This wheel drives a rubber track from inside, through holes along the track's centre line.

Track:
- Holes 16 across and 30 along, at a pitch of 60.
- Belt 12 thick, its steel cords 5 from the inner face.
- Guide horns stand 22 inward, midway between the holes, with 18 free between the two rows.
- One turn must move the track 480 mm.

Hub, from its axis:
- Seat of 44 diameter, against a flange of 84.
- Six M8 threads on a circle of 64.

Duty: 128 N m at peak, which is a pull of 1,680 N, in either direction, with grit and mud always present. The wheel should be replaceable without taking off the hub. Two a machine, 300 a year.

480 mm a turn at a pitch of 60 means eight teeth. The pitch has to be right at the cords, which don't stretch: 480 / 2π = 76.4 radius. The belt's inner face lies 5 lower, so the rim is 71.4.

The profile is the same through its thickness, so it is cut from plate by laser. At 12 thick it has 2 a side in the track's holes and 3 a side between the horns.

A tooth stands 11 high, just short of the belt's outer face. It is about 26 wide at the rim, before the root radii, in a hole of 30, and its flanks slope in so that it can enter and leave. Roots have a radius of 4.

One tooth taking the whole pull at its tip bends at only 14 MPa. Grit is the real enemy, so the material is C45, hardened at the skin.

The bore of 44.3 and six holes of 9 let it come off the hub outward.

The part in CadQuery (millimetres):

```python
"""Sprocket."""

import math
import cadquery as cq

TRACK_PITCH = 60
CORD = 5  # steel cords, from the inner face
SPROCKET_TEETH = 8
SPROCKET_T = 12
SPROCKET_PITCH_R = SPROCKET_TEETH * TRACK_PITCH / (2 * math.pi)
SPROCKET_R = SPROCKET_PITCH_R - CORD
SPROCKET_TOOTH = (11, 26, 14)  # height, width at the root and at the tip
HUB = dict(body=44, flange=84, flange_t=12, length=50, circle=64, screws=6)

high, root, tip = SPROCKET_TOOTH
foot = math.sqrt(SPROCKET_R**2 - (root / 2) ** 2) - 2

# each flank runs tangent into a tip corner of radius 4
corner_x, corner_y = SPROCKET_R + high - 4, tip / 2 - 3
dx, dy = corner_x - foot, root / 2 + 1 - corner_y
heading = math.atan2(dy, dx) - math.asin(4 / math.hypot(dx, dy))
flank_x = corner_x + 4 * math.sin(heading)
flank_y = corner_y + 4 * math.cos(heading)

tooth = (
    cq.Workplane("XY")
    .moveTo(foot, -root / 2 - 1)
    .lineTo(flank_x, -flank_y)
    .tangentArcPoint((SPROCKET_R + high, -corner_y), relative=False)
    .lineTo(SPROCKET_R + high, corner_y)
    .tangentArcPoint((flank_x, flank_y), relative=False)
    .lineTo(foot, root / 2 + 1)
    .close()
    .extrude(SPROCKET_T)
)

sprocket = cq.Workplane("XY").circle(SPROCKET_R).extrude(SPROCKET_T)
for k in range(SPROCKET_TEETH):
    sprocket = sprocket.union(tooth.rotate((0, 0, 0), (0, 0, 1), 360 / SPROCKET_TEETH * k))

# tooth roots
sprocket = (
    sprocket.edges("|Z")
    .filter(lambda e: abs(math.hypot(e.Center().x, e.Center().y) - SPROCKET_R) < 1e-3)
    .fillet(4)
)

# hub bore and screws
sprocket = (
    sprocket.faces(">Z")
    .workplane(origin=(0, 0, 0))
    .hole(HUB["body"] + 0.3)
    .faces(">Z")
    .workplane(origin=(0, 0, 0))
    .polarArray(HUB["circle"] / 2, 0, 360, HUB["screws"])
    .hole(9)
)

result = sprocket
```
